One of two arms that carry a cam roller between them and turn a shaft.

- Datum: the shaft's axis, with 0° through a corner of its hexagon. The hexagon is 36 mm across flats.
- The roller's pin is 16 mm thick. Its axis is 120 mm from the datum, at 20°.
- Along the shaft there are 12 mm between a spacer sleeve and the shaft's shoulder.
- Load: this arm's half of the roller's push, 5.3 kN across the arm at the pin, for some hundredths of a second at the end of each closing stroke. Shocks come on top.
- The shaft swings 41° and back, 3,000 times, with hardly any play allowed.
- Dry cabinet, light grease; 200 a year.

Everything lies in one plane, so a flat lever cut from plate does the job. The shaft leaves 12, and I use all of it.

I take 42CrMo4 plate, tempered before cutting, so no heat treatment distorts the holes afterwards. The outline is laser cut. The pin's hole is then reamed to 16, and the hexagon broached with 0.04 of play.

The hub has a radius of 30 and the eye 18, joined by straight tangents. The weakest section runs through the hexagon: 5.3 kN × 120 gives about 630 N m, or some 120 MPa. That leaves a good reserve for closing shocks. At the pin, 5.3 kN over 16 × 12 is only 28 MPa. The hexagon's corners are rounded by 0.7 to soften the notch.

CAD program (CadQuery, mm):

```python
"""Roller cheek."""

from math import acos, cos, degrees, pi, radians, sin
import cadquery as cq


def polar(radius, angle, centre=(0, 0)):
    return centre[0] + radius * cos(radians(angle)), centre[1] + radius * sin(radians(angle))


HEX_PLAY = 0.04
HEX_CORNER = 0.7
SWING = 40
LEVER_R = 30
LARGE_PIN = 16
DRIVE_HEX = 36
LATCH_T = 12
ROLLER_ARM = 120
ROLLER_EYE = 18
ROLLER_AT = polar(ROLLER_ARM, SWING / 2)


def hex_bore(flats, depth):
    return (
        cq.Workplane("XY")
        .polygon(6, (flats + HEX_PLAY) / cos(pi / 6))
        .extrude(depth)
        .edges("|Z")
        .fillet(HEX_CORNER)
    )


def fork_cheek():
    """Two cheeks carry the cam's roller between them."""
    way, tangent = SWING / 2, degrees(acos((LEVER_R - ROLLER_EYE) / ROLLER_ARM))
    # A lever's arm: two eyes and their tangents.
    return (
        cq.Workplane("XY")
        .moveTo(*polar(LEVER_R, way + tangent))
        .threePointArc(polar(LEVER_R, way + 180), polar(LEVER_R, way - tangent))
        .lineTo(*polar(ROLLER_EYE, way - tangent, ROLLER_AT))
        .threePointArc(polar(ROLLER_EYE, way, ROLLER_AT), polar(ROLLER_EYE, way + tangent, ROLLER_AT))
        .close()
        .moveTo(*ROLLER_AT)
        .circle(LARGE_PIN / 2)
        .extrude(LATCH_T)
        .cut(hex_bore(DRIVE_HEX, LATCH_T))
    )


result = fork_cheek()
```
